We need the hollow shaft that brings the belt's drive into the strain-wave gear at the base of a plate-handling robot. It stands upright and turns at up to 1,530 rpm with 0.8 N m at the peak. Heights are from the top face of the lower bearing.

- Lower bearing, 17 x 26 x 5: -5 to 0.
- Lip seal for a 17 mm shaft: -8.5 to -5.5. Grease above it, dry below.
- Belt pulley, bore 16: -22 to -9.5, with an M3 set screw at -19.75.
- Wave generator, bore 19 with a flat 8.7 mm from the axis: +16 to +23. It pushes along the shaft with up to 53 N.
- Upper bearing, same size: +23 to +28. A spring presses its outer ring down with 100 N; the lower bearing's outer ring rests on the housing.
- An 11 mm cable tube passes through the middle and turns separately.
- Between the bearings there is room for 41 mm across; above the upper one, 2.5 mm of height is free.

100 a year.

Everything sits on one axis, so I turn it from bar in one piece, 51 mm long. Stainless 303 cuts freely and doesn't rust under the seal.

The 12 mm bore leaves 0.5 mm all round the cable tube. The wall is thinnest at the pulley's flat, 1.5 mm; the 0.8 N m makes under 2 MPa in the 16 mm seat.

Diameters step down from a 22 mm body towards both ends, so each piece slides on from its own side. The journals are 17.01 mm, a light press. A 19.4 mm collar meets only the lower bearing's inner ring. The body's upper step carries the wave generator, and the upper bearing shuts it in, so the spring's 100 N runs down through the shaft and outweighs the 53 N.

The pulley stops against a step at -9.5. A short taper above that step leads the seal and bearing on. Two flats are milled: one for the set screw, one for the wave generator.

The part in CadQuery (millimetres):

```python
"""Input shaft. z = 0 is the robot's underside; the top face of the lower bearing, from which the brief counts, is at z = 84."""

import cadquery as cq

PULLEY_FLANGE = 0.5
ARM_FACE = 7
FLAT = 0.5
SLIP = 0.02
BEARING_FIT = 0.005
GEAR_Z = 84
ROLLER_Z = 96
ROLLER = (80, 120, 16)
ROLLER_TOP = ROLLER_Z + ROLLER[2]
SPLINE_Z = 100
INPUT_BEARING = (17, 26, 5)
INPUT_Z = 62
WAVE_R = 9.5
WAVE_FLAT = 8.7
WAVE_TOP = 107
INPUT_BORE_R = 6
INPUT_BODY_R = 11
INPUT_SHOULDER_R = 9.7
INPUT_PULLEY_BORE = 16
SHOULDER_BELT_Z = 70.5
CHAMFER = 0.5

INPUT_R, INPUT_PULLEY_R = INPUT_BEARING[0] / 2 + BEARING_FIT, (INPUT_PULLEY_BORE - SLIP) / 2
INPUT_STOP_Z = SHOULDER_BELT_Z + ARM_FACE / 2 + PULLEY_FLANGE
INPUT_TOP = ROLLER_TOP + 1

# The corners (r, z) of the turned section, with both end chamfers drawn in
INPUT_SHAFT = [
    (INPUT_BORE_R, INPUT_Z),
    (INPUT_PULLEY_R - CHAMFER, INPUT_Z),
    (INPUT_PULLEY_R, INPUT_Z + CHAMFER),
    (INPUT_PULLEY_R, INPUT_STOP_Z),
    (INPUT_R - 0.25, INPUT_STOP_Z),
    (INPUT_R, INPUT_STOP_Z + 0.7),
    (INPUT_R, GEAR_Z),
    (INPUT_SHOULDER_R, GEAR_Z),
    (INPUT_SHOULDER_R, GEAR_Z + 1),
    (INPUT_BODY_R, GEAR_Z + 1),
    (INPUT_BODY_R, SPLINE_Z),
    (WAVE_R - SLIP / 2, SPLINE_Z),
    (WAVE_R - SLIP / 2, WAVE_TOP),
    (INPUT_R, WAVE_TOP),
    (INPUT_R, INPUT_TOP - CHAMFER),
    (INPUT_R - CHAMFER, INPUT_TOP),
    (INPUT_BORE_R, INPUT_TOP),
]
INPUT_FLATS = [(INPUT_PULLEY_BORE / 2 - FLAT, INPUT_Z, INPUT_Z + 6), (WAVE_FLAT, SPLINE_Z, WAVE_TOP)]

shaft = cq.Workplane("XZ").polyline(INPUT_SHAFT).close().revolve(360, (0, 0, 0), (0, 1, 0))

# Flats on the shaft's +x side: distance from the axis, from, to.
for x, z0, z1 in INPUT_FLATS:
    shaft = shaft.cut(
        cq.Workplane("XY", origin=(x, 0, z0)).box(5, 16, z1 - z0, centered=(False, True, False))
    )

result = shaft
```
